Under a plasma chamber, one radio-frequency feed has to be shared among four studs. This part makes the connection. Datum: the axis of the vacuum port, in the part's upper plane.

- Studs: M8, at x ±60, y ±165 mm, each with a flange nut of 17.9 mm diameter above and below the part.
- Feed: a 14 mm plug below, held by an M5 screw at x 0, y -165.
- Up to 1,000 W at 13.56 MHz, in air; inductance should be low.
- Every live edge stays 10 mm or more from earthed metal. That is the port tube, 44.5 mm in diameter; its 84 mm flange, which ends 9 mm above the plane; and a box around it all, 207 x 387 mm inside.
- It goes on from below, over a 55 mm flange.
- 40 a year.

At 13.56 MHz current runs in the skin of a conductor, so width counts and thickness hardly does. I cut a flat frame from 1.5 mm copper sheet, thick enough to stay flat between the nuts. Laser cutting needs no tool at this volume, and nothing has to be bent.

The outline is 150 x 360 mm with a window of 100 x 300 mm. That leaves sides 25 mm wide and ends 30 mm wide, and the far studs are fed along both sides at once. The feed hole is midway between the near studs, so left and right are alike.

Clearances set the rest. The window edge is 8 mm outside the port flange and 9 mm below it, which makes 12 mm of air. The box is 13.5 mm away at the ends and 28.5 mm at the sides. The window also passes the 55 mm flange. Holes are 9 mm for the studs, with copper under the whole nut flange, and 5.5 mm for the feed screw. Corners are rounded.

The part in OpenSCAD (millimetres):

```openscad
// RF strap.

$fn = 96;

CLEARANCE_5 = 5.5;
CLEARANCE_8 = 9;
LANE_PITCH = 110;
FEEDTHROUGHS = [60, 1.5 * LANE_PITCH];
STRAP_T = 1.5;

x = FEEDTHROUGHS[0];
y = FEEDTHROUGHS[1];

// A centred rectangle with corners of radius r.
module plate(size, r) {
    offset(r = r)
        offset(delta = -r)
            square(size, center = true);
}

module feedthroughs() {
    for (sx = [-1, 1], sy = [-1, 1])
        translate([sx * x, sy * y])
            children();
}

translate([0, 0, -STRAP_T])
    linear_extrude(height = STRAP_T)
        difference() {
            plate([2 * (x + 15), 2 * (y + 15)], 15);
            plate([2 * (x - 10), 2 * (y - 15)], 10);

            // Clearance holes for the four studs and the feed screw.
            feedthroughs()
                circle(d = CLEARANCE_8);
            translate([0, -y])
                circle(d = CLEARANCE_5);
        }
```
